Fuses, relays and terminals of a wall-mounted switch panel are assembled on a carrier at the bench. The carrier then goes onto the panel's flat mounting plate. x counts from that plate's middle, y from the axis of the DIN rail.

- Mounting plate: M6 threads at x = −263.5 and 253.5, y = ±57, worked from the front.
- DIN rail, 454 mm long: rivets at x = −231.5, −56.5 and 143.5.
- Upper duct, y = 85: rivets at x = −232.5, −12.5 and 207.5.
- Lower duct, y = −85: rivets at x = −223.5, −3.5 and 216.5.
- Upright duct, x = 222.5: rivets at y = ±45.
- The blind rivets are 4.8 mm; once set, their tails stand 3 mm behind the carrier.
- The rail's devices weigh about 1 kg. Opening a fuse takes 15 N.
- Room: side walls at x = ±298; y from −111 to 126.
- Dry cabinet interior, 40 °C.
- Yearly number: 500.

Rivet tails behind the sheet rule out a flat plate, which would rock on them. The carrier is therefore a shallow tray turned over: a deck 498 mm wide, with a foot along each side. Its front face stands 14 mm off the mounting plate, which leaves 8.5 mm behind the tails.

It is laser cut and folded from 2.5 mm galvanised steel, which needs no coating afterwards. The deck spans freely between the feet. Taken as a simple beam 218 mm high, it gives 15 × 498³ / (48 × 210,000 × 284) = 0.65 mm when a fuse in the middle is opened, and the rail stiffens it further.

The four 7 mm holes lie 9.5 mm from the tray's side walls. With an inside bend radius of 2.5 mm, a 12 mm washer still lies flat, with 1 mm to spare. The edges of these holes are only 3.5 mm from the bend, which would pull them out of round, so they are drilled after folding. The eleven rivet holes are 4.9 mm.

CAD program (CadQuery, mm):

```python
"""Control plate."""

import cadquery as cq

CONTROL_X = (-254, 244)
CONTROL_H = 218
CONTROL_LEVEL = 14
CONTROL_T = 2.5
CONTROL_FOOT = 21
CONTROL_HOLE = 7
CONTROL_BOLTS = [(x, y) for x in (CONTROL_X[0] - 9.5, CONTROL_X[1] + 9.5) for y in (-57, 57)]
RAIL_X = -19
RIVET_D = 4.8
RAIL_PITCH = 25
RAIL_RIVETS = [(RAIL_X + slot * RAIL_PITCH, 0) for slot in (-8.5, -1.5, 6.5)]
DUCTS = {  # length, width, height, pitch and width of the slots, fixing holes
    "upper": (495, 40, 60, (10, 5), (-220, 0, 220)), "lower": (493, 40, 60, (10, 5), (-220, 0, 220)), "link": (129, 25, 60, (10, 5), (-45, 45)),
    "long": (450, 25, 80, (10, 4), (-200, 0, 200)), "door": (412, 40, 80, (10, 4), (-165, 0, 165))}
UPPER_DUCT = (-12.5, 85)
LOWER_DUCT = (-3.5, -85)
LINK_DUCT = (222.5, 0)


def duct_holes(name, at, upright=False):
    return [(at[0], at[1] + s) if upright else (at[0] + s, at[1]) for s in DUCTS[name][4]]


def edges_at(body, places):
    """The edges along Y that stand at the places (x, z)."""
    return body.edges("|Y").filter(
        lambda e: any(abs(e.Center().x - x) < 0.01 and abs(e.Center().z - z) < 0.01 for x, z in places)
    )


DUCT_RIVETS = duct_holes("upper", UPPER_DUCT) + duct_holes("lower", LOWER_DUCT) + duct_holes("link", LINK_DUCT, True)

(left, right), t = CONTROL_X, CONTROL_T
inside = [(left, t), (left + t, CONTROL_LEVEL - t), (right - t, CONTROL_LEVEL - t), (right, t)]
outside = [(left + t, 0), (left, CONTROL_LEVEL), (right, CONTROL_LEVEL), (right - t, 0)]

plate = (
    cq.Workplane("XZ")
    .polyline([
        (left - CONTROL_FOOT, 0), outside[0], inside[1], inside[2], outside[3], (right + CONTROL_FOOT, 0),
        (right + CONTROL_FOOT, t), inside[3], outside[2], outside[1], inside[0], (left - CONTROL_FOOT, t),
    ])
    .close()
    .extrude(CONTROL_H / 2, both=True)
)
plate = edges_at(plate, inside).fillet(CONTROL_T)
plate = edges_at(plate, outside).fillet(2 * CONTROL_T)
plate = (
    plate.faces(">Z").workplane(origin=(0, 0, 0))
    .pushPoints(CONTROL_BOLTS).hole(CONTROL_HOLE)
    .pushPoints(RAIL_RIVETS + DUCT_RIVETS).hole(RIVET_D + 0.1)
)

result = plate
```
